Players tighten the clamps of a cymbal stand by hand, and this is the grip on each clamp screw. The screw is a hardened M6 stud with a knurled shank 8.5 mm across. Taking the grip's inner face as datum, the shank runs 16 mm into it and the stud stands 26 mm out of it. When the clamp is tight, the collar's face is about 15 mm from that datum.

Normal torque is 2 N m, and 3 N m must not loosen or break it. Hands are sweaty, and the finish must be bright and smooth to the fingers. Each stand has three, which makes 60,000 a year.

At 3 N m the fingers push with roughly 90 N on each side, about 17 mm from the axis. Two wings spanning 41 mm give that lever and a shape that is easy to find in the dark.

I cast the head in zinc round the stud. The metal fills the knurl, so no press fit or screw has to carry the torque. The hub is 13 mm thick, which leaves 2.25 mm of zinc beside the 8.5 mm shank at the middle of its sides and 2.07 mm at the thinnest, by the panels' inner edges, and 4 mm covers its end.

The wings thin from the hub to about 5 mm at their tips, and their lower edges rise away from the hub's face to give the fingers room over the collar. A recessed panel in each side of each wing leaves a 4 mm web, which takes out heavy metal that would shrink and mark the surface. All faces but the flat one round the stud have draft from the parting plane. It is tumbled and chromed, thinly on the thread.

The model, in FreeCAD:

```python
"""Wing head."""

import math

import FreeCAD as App
import Part
from FreeCAD import Vector

CORE_DRAFT = 2.5
WING_OUTLINE = ((6.5, 0), (11, 5), (20.5, 7.5), (20.5, 16), (15, 19.5), (0, 20))
WING_H = 20
WING_HUB = 13
WING_TIP = 5
WING_RIB = 1.5
PANEL_X, PANEL_Z, PANEL_SIZE, PANEL_WEB = 9.5, 12, 8, 4
M6 = 6
STUD_THREAD, STUD_NECK, STUD_D = 20, 6, 8.5
STUD_IN = 16
STUD_STEPS = ((M6, STUD_THREAD), (STUD_D, STUD_NECK + STUD_IN))


def inward(p, q):
    """Unit normal to the left of the side from p to q, in the XZ plane."""
    d = (q - p).normalize()
    return Vector(-d.z, 0, d.x)


def section(corners, y, inset):
    """Closed wire at y through counterclockwise corners (x, z, radius), its sides moved in by inset."""
    points = [Vector(x, y, z) for x, z, _ in corners]
    runs = []
    for i, (_, _, radius) in enumerate(corners):
        here, after = points[i], points[(i + 1) % len(points)]
        n1, n2 = inward(points[i - 1], here), inward(here, after)
        miter = (n1 + n2) * (1 / (1 + n1.dot(n2)))
        if radius:
            # the arc keeps its centre; the radius is negative in a hollow corner
            r = math.copysign(radius, n1.dot(after - here))
            centre = here + miter * r
            middle = (n1 + n2).normalize()
            runs.append([centre - n * (r - inset) for n in (n1, middle, n2)])
        else:
            runs.append([here + miter * inset])
    edges = []
    for run, following in zip(runs, runs[1:] + runs[:1]):
        if len(run) == 3:
            edges.append(Part.Arc(*run).toShape())
        edges.append(Part.LineSegment(run[-1], following[0]).toShape())
    return Part.Wire(edges)


def drafted(corners, y1, y2, taper):
    """Solid from y1 to y2, narrowing by the taper angle on the way."""
    inset = abs(y2 - y1) * math.tan(math.radians(taper))
    return Part.makeLoft([section(corners, y1, 0), section(corners, y2, inset)], True, True)


def rect(x, z, width, height, radius=0):
    """Corners of a rectangle centred on x, z."""
    w, h = width / 2, height / 2
    return [
        (x + w, z - h, radius),
        (x + w, z + h, radius),
        (x - w, z + h, radius),
        (x - w, z - h, radius),
    ]


def wings(hub_h):
    half = [(x, z + hub_h) for x, z in WING_OUTLINE]
    span = max(x for x, _ in half)
    right = [(WING_HUB / 2 + 0.4, -2), (WING_HUB / 2 + 0.4, hub_h), *half[1:]]
    left = [(-x, z) for x, z in reversed(right[:-1])]
    ends = (right[0][1], right[-1][1])
    outline = [(x, z, 0 if z in ends else 2) for x, z in right + left]
    body = drafted(outline, 0, WING_HUB, CORE_DRAFT).fuse(
        drafted(outline, 0, -WING_HUB, CORE_DRAFT)
    )
    plan = Part.Face(Part.makePolygon([
        Vector(span + 1, -WING_TIP / 2, 0),
        Vector(span + 1, WING_TIP / 2, 0),
        Vector(0, WING_HUB / 2, 0),
        Vector(-span - 1, WING_TIP / 2, 0),
        Vector(-span - 1, -WING_TIP / 2, 0),
        Vector(0, -WING_HUB / 2, 0),
        Vector(span + 1, -WING_TIP / 2, 0),
    ])).extrude(Vector(0, 0, 2 * WING_H))
    # a rib along the hub
    rib_h = WING_H + hub_h - 1
    rib_outline = rect(0, 0.5 + rib_h / 2, WING_RIB, rib_h)
    rib_end = WING_HUB / 2 + 0.2
    rib = drafted(rib_outline, 0, rib_end, CORE_DRAFT).fuse(
        drafted(rib_outline, 0, -rib_end, CORE_DRAFT)
    )
    shape = body.common(plan).fuse(rib)
    for x in (-PANEL_X, PANEL_X):
        panel = rect(x, PANEL_Z + hub_h, PANEL_SIZE - 1, PANEL_SIZE - 1, 0.8)
        for side in (-1, 1):
            y = side * PANEL_WEB / 2
            shape = shape.cut(drafted(panel, y, y + side * WING_HUB / 2, -10))
    return shape


def stepped(*steps, edge=0.5):
    """A headed piece along z: (diameter, length) from z = 0 upward, chamfered at both ends."""
    parts = []
    z = 0
    for d, length in steps:
        parts.append(Part.makeCylinder(d / 2, length, Vector(0, 0, z)))
        z += length
    part = parts[0].multiFuse(parts[1:]).removeSplitter().Solids[0]
    rims = [
        e for e in part.Edges
        if min(abs(e.CenterOfMass.z), abs(e.CenterOfMass.z - z)) < 1e-6
    ]
    return part.makeChamfer(edge, rims)


def make_wing_stud():
    """The thick end is knurled; the head is cast on it."""
    return stepped(*STUD_STEPS)


stud = make_wing_stud().translated(Vector(0, 0, -STUD_THREAD - STUD_NECK))
result = wings(0).cut(stud).removeSplitter()
Part.show(result)
```
